- Two folding propeller blades turn on pivots between a hub below and this part above. It holds the pivots' upper ends.
- Datum: the rotor's axis, x through both pivots.
- Pivots: M6 button-head screws at x ±38, each through a 12 mm steel bush that ends against this part. A 26 mm PTFE washer round each bush must be covered.
- Each blade pulls outward with 4.4 kN at full speed, half of it at the upper end.
- Four M4 screws with 7 mm heads, at x ±11 and y ±11, hold the hub to the motor. They must come out with this part in place.
- It spins at 4,400 rpm in spray.
- 12,000 a year.

The two blades pull against each other, so this is a tie bar with 2.2 kN in it. I cut it from 4 mm 6061-T6 plate by laser: the load is plain tension in a flat outline, and a casting would be weaker. A mill then steps the edge and drills the holes.

The ends are round and 28 mm wide, enough to cover the PTFE washers. Between them the bar narrows to 14 mm over a length of 30, with 4 mm corners, which lets the four screw heads pass. That waist is the weakest section: 2,200 / (14 x 4) = 39 MPa, far below the alloy's yield of about 275.

Full thickness is kept on a ridge 18 mm wide; outside it the ends are 2.5 mm thick, which saves mass. The holes are 6.2 mm, with seats 12 mm wide and 1 mm deep for the screw heads. Anodising protects it.

The model, in FreeCAD:

```python
"""Top bar."""

import FreeCAD as App
import Part
from FreeCAD import Vector

HUB_W = 28
BAR_T, BAR_RIDGE, BAR_CROWN, BAR_HOLE, BAR_SPOT = 4, 1.5, 18, 6.2, (12, 1)
BAR_WAIST = (30, 14, 4)  # length, width and corner; it lets the hub's screws pass
PIVOT_R = 38


def slot(width, height):
    r = width / 2
    outline = Part.Wire([
        Part.LineSegment(Vector(-PIVOT_R, -r, 0), Vector(PIVOT_R, -r, 0)).toShape(),
        Part.Arc(Vector(PIVOT_R, -r, 0), Vector(PIVOT_R + r, 0, 0), Vector(PIVOT_R, r, 0)).toShape(),
        Part.LineSegment(Vector(PIVOT_R, r, 0), Vector(-PIVOT_R, r, 0)).toShape(),
        Part.Arc(Vector(-PIVOT_R, r, 0), Vector(-PIVOT_R - r, 0, 0), Vector(-PIVOT_R, -r, 0)).toShape(),
    ])
    return Part.Face(outline).extrude(Vector(0, 0, height))


def waist_cut(y):
    length, waist, corner = BAR_WAIST
    block = Part.makeBox(length, HUB_W, BAR_T, Vector(-length / 2, y, 0))
    upright = [e for e in block.Edges if e.BoundBox.ZLength > BAR_T / 2]
    return block.makeFillet(corner, upright)


bar = slot(HUB_W, BAR_T - BAR_RIDGE).fuse(slot(BAR_CROWN, BAR_T)).removeSplitter()
for y in (BAR_WAIST[1] / 2, -BAR_WAIST[1] / 2 - HUB_W):
    bar = bar.cut(waist_cut(y))
for x in (PIVOT_R, -PIVOT_R):
    bar = bar.cut(Part.makeCylinder(BAR_HOLE / 2, BAR_T, Vector(x, 0, 0)))
    bar = bar.cut(Part.makeCylinder(BAR_SPOT[0] / 2, BAR_SPOT[1], Vector(x, 0, BAR_T - BAR_SPOT[1])))

result = bar.removeSplitter()
Part.show(result)
```
